- Drives the rotor gear of a small quadcopter from a brushed motor; 400,000 a year.
- Datum: the motor's front face, z = 0; the shaft points down.
- Motor shaft: 1.0 mm across, end at z -3.8, with a knurl 1.06 mm over its crests from z -3.4 to -1.6. A 3 mm boss reaches down to z -0.5.
- Mating gear: 60 teeth, module 0.3, 20° pressure angle, profile shift -0.25, acetal, from z -3.8 to -1.6. Centres 10.65 mm apart.
- It must pass a 4.6 mm hole when the motor is fitted or drawn out, and then slide into mesh from above.
- Room ends at z -4.9.
- Torque: 0.7 mN m in hover, 2 mN m at most. Speed up to 41,000 rpm, either way round.
- No lubrication; open to dust.

The centre distance fixes the tooth count: 2 x 10.65 / 0.3 = 71, less 60, leaves 11. A profile shift of +0.25 answers the gear's -0.25 and thickens the roots of so few teeth. The tips measure 4.0 mm, so the pinion passes the 4.6 mm hole.

At 2 mN m the teeth carry 2 / 1.65 = 1.2 N. Moulded acetal is enough for that, and it runs dry.

The teeth are 3.3 mm long and overlap the gear at both ends. Their lower tips are bevelled over 0.35 mm to find the mesh, and the bevel ends before the gear's face begins.

The bore is 0.98 mm, held to ±0.03 so that the knurl always bites. It is blind: the shaft's end meets its floor, which sets the height without a gauge. Around it 0.86 mm of wall remains under the tooth roots.

The part in build123d (millimetres):

```python
"""Pinion. It is pressed on until the motor's shaft meets the floor of its bore.
Here the motor's front face lies at z = 18.2 (PLATE_TOP), not at z = 0."""

import math
from build123d import *

MODULE = 0.3
PINION_TEETH = 11
SHIFT = 0.25
BACKLASH = 0.08
MOTOR_SHAFT_D = 1
MOTOR_SHAFT_L = 3.8
PLATE_TOP = 18.2
PINION_Z, PINION_L, TOOTH_LEAD = 13.7, 3.3, 0.35


def slope(degrees):
    return math.tan(math.radians(degrees))


def turned(profile, x=0):
    """A round piece from its half section (radius, z), about an upright axis at x."""
    with BuildPart() as body:
        with BuildSketch(Plane.XZ):
            with BuildLine():
                Polyline([(x + r, z) for r, z in profile], close=True)
            make_face()
        revolve(axis=Axis((x, 0, 0), (0, 0, 1)))
    return body.part


def spur_outline(teeth, shift, z):
    """Involute teeth of 20 degrees, the first on the x axis."""
    pitch = MODULE * teeth / 2
    base, root, tip = pitch * math.cos(math.radians(20)), pitch + MODULE * (shift - 1.25), pitch + MODULE * (shift + 0.9)
    involute = lambda r: math.sqrt(max((r / base) ** 2 - 1, 0)) - math.acos(min(base / r, 1))
    half = lambda r: (MODULE * (math.pi / 2 + 2 * shift * slope(20)) - BACKLASH / 2) / (2 * pitch) + involute(pitch) - involute(r)
    polar = lambda r, angle: (r * math.cos(angle), r * math.sin(angle))
    start = max(base, root)
    flank = [start, (start + tip) / 2, tip]
    with BuildSketch(Plane.XY.offset(z)) as outline:
        with BuildLine():
            for k in range(teeth):
                at, following = (2 * math.pi * n / teeth for n in (k, k + 1))
                for side in (-1, 1):
                    ThreePointArc(*(polar(r, at + side * half(r)) for r in flank))
                Line(polar(tip, at - half(tip)), polar(tip, at + half(tip)))
                radii = [start, root] if start > root else [root]
                Polyline([polar(r, at + half(start)) for r in radii] + [polar(r, following - half(start)) for r in radii[::-1]])
        make_face()
    return outline.sketch


def tooth_lead(teeth, shift, face, inward):
    """The ring that is taken off the teeth's ends, so that they slide into mesh."""
    tip = MODULE * (teeth / 2 + shift + 0.9)
    return turned([(tip - 2 * TOOTH_LEAD, face), (tip + 0.2, face), (tip + 0.2, face + inward * (TOOTH_LEAD + 0.1))])


bore, floor, top = MOTOR_SHAFT_D / 2 - 0.01, PLATE_TOP - MOTOR_SHAFT_L, PINION_Z + PINION_L
with BuildPart() as pinion:
    extrude(spur_outline(PINION_TEETH, SHIFT, PINION_Z), amount=PINION_L, dir=(0, 0, 1))
    add([turned([(0, floor), (bore, floor), (bore, top - 0.3), (bore + 0.12, top), (0, top)]), tooth_lead(PINION_TEETH, SHIFT, PINION_Z, 1)], mode=Mode.SUBTRACT)

result = pinion.part
```
